The knob of a gas heater turns a cock inside the valve and a cam outside it. This part joins the three and keeps the gas in. z runs outward from the valve's face, in mm.

- Valve bore 12, open at z 0, with gas at 170 mbar. Seal: O-ring 9.5 x 1.5.
- A bracket 1.5 thick lies on the face, with a 6.4 hole. It must take all push and pull from the knob; an E-clip for a 5 mm groove, 0.7 thick, is available.
- Cam: from z 2.5 to 13.7, bore 6 with a flat, 4.6 across.
- Knob: grips from z 19 to 27, bore 5.8 with the same flat.
- Cock: a tang 11 long and 3.8 thick, with a 6 mm gap in the middle for a spring, 0.3 off centre, from z −7.4 to −5. It must stay free to move along z. With the flats of cam and knob facing +x, the tang lies along x and is off centre towards −y.
- A 5.6 mm spring stands on the cock at z −7.4 and needs 6 mm of length.
- Torque: 0.6 N·m from knob to cam in use, 2 when the knob is forced against the cam's stops; 0.1 on to the cock.
- 60,000 a year, each turning through 185°.

The part is round but for a flat, a slot and a knurl for the knob, so it is turned from brass C360 bar and then milled. Brass runs well in the valve's bore and doesn't rust.

Inside the bore a collar of 11.94 guides it with 0.06 play. Its groove, 9.5 across, squeezes the O-ring from 1.5 to 1.25, or 17%. The collar's shoulder stops a pull at the bracket, and the clip stops a push. From the shoulder to the outer wall of the clip's groove is 2.45 mm; bracket and clip fill 2.2, so 0.25 mm of end play remains.

The slot is 3.9 wide and off centre like the tang, so the cock goes in one way only. It is 2.4 deep and leaves 0.4 mm beyond the tang. The cock can thus settle in its seat under the spring, which stands in a 6 mm pocket.

The 2 N·m passes only between knob and cam. Counting just a 4.5 mm circle inside the flatted section, the shear is 16 x 2000 / (π x 4.5³) = 112 MPa, against some 180 for half-hard bar. The clip's groove, 5 across, lies beyond the cam and sees only 0.1 N·m.

The part in CadQuery (millimetres):

```python
"""Spindle. z points to the knob. Its collar and an E-clip hold it in the bracket both ways; its slot turns the plug."""

import cadquery as cq

BORE = 12
BRACKET_T = 1.5
SPINDLE_D, SPINDLE_FLAT, SPINDLE_OUT, SPINDLE_PLAY, KNURL_D, KNURL_Z = 6, 4.6, 27, 0.06, 5.8, 15
SHOULDER_Z, SPINDLE_END, SEAL_Z, SEAL_W, SEAL_D, POCKET_D, POCKET_Z = -0.1, -7, -2.6, 2.1, 9.5, 6, -1.4
CLIP_D, CLIP_Z, CLIP_T = 5, BRACKET_T + 0.1, 0.7  # E-clip DIN 6799 5
TANG_H = 2.4
TANG_Y = (-2.2, 1.6)
TANG_PLAY = 0.05

SPINDLE_R = (BORE - SPINDLE_PLAY) / 2


def make_ring(bore, outside, high):
    return cq.Workplane("XY").circle(outside / 2).circle(bore / 2).extrude(high)


spindle = (
    cq.Workplane("XZ")
    .polyline([
        (POCKET_D / 2, SPINDLE_END), (SPINDLE_R - 0.3, SPINDLE_END), (SPINDLE_R, SPINDLE_END + 0.3), (SPINDLE_R, SHOULDER_Z), (SPINDLE_D / 2, SHOULDER_Z),
        (SPINDLE_D / 2, KNURL_Z), (KNURL_D / 2, KNURL_Z), (KNURL_D / 2, SPINDLE_OUT - 0.5), (KNURL_D / 2 - 0.5, SPINDLE_OUT), (0, SPINDLE_OUT),
        (0, POCKET_Z), (POCKET_D / 2, POCKET_Z),
    ])
    .close()
    .revolve(360, (0, 0), (0, 1))
)
for d, z, width in ((SEAL_D, SEAL_Z - SEAL_W / 2, SEAL_W), (CLIP_D, CLIP_Z, CLIP_T + 0.05)):
    spindle = spindle.cut(make_ring(d, BORE, width).translate((0, 0, z)))

slot = (
    cq.Workplane("XY", origin=(0, sum(TANG_Y) / 2, SPINDLE_END))
    .box(BORE, TANG_Y[1] - TANG_Y[0] + 2 * TANG_PLAY, TANG_H, centered=(True, True, False))
)
flat = (
    cq.Workplane("XY", origin=(SPINDLE_FLAT - SPINDLE_D / 2, 0, CLIP_Z + CLIP_T))
    .box(BORE, BORE, SPINDLE_OUT, centered=(False, True, False))
)

result = spindle.cut(slot).cut(flat)
```
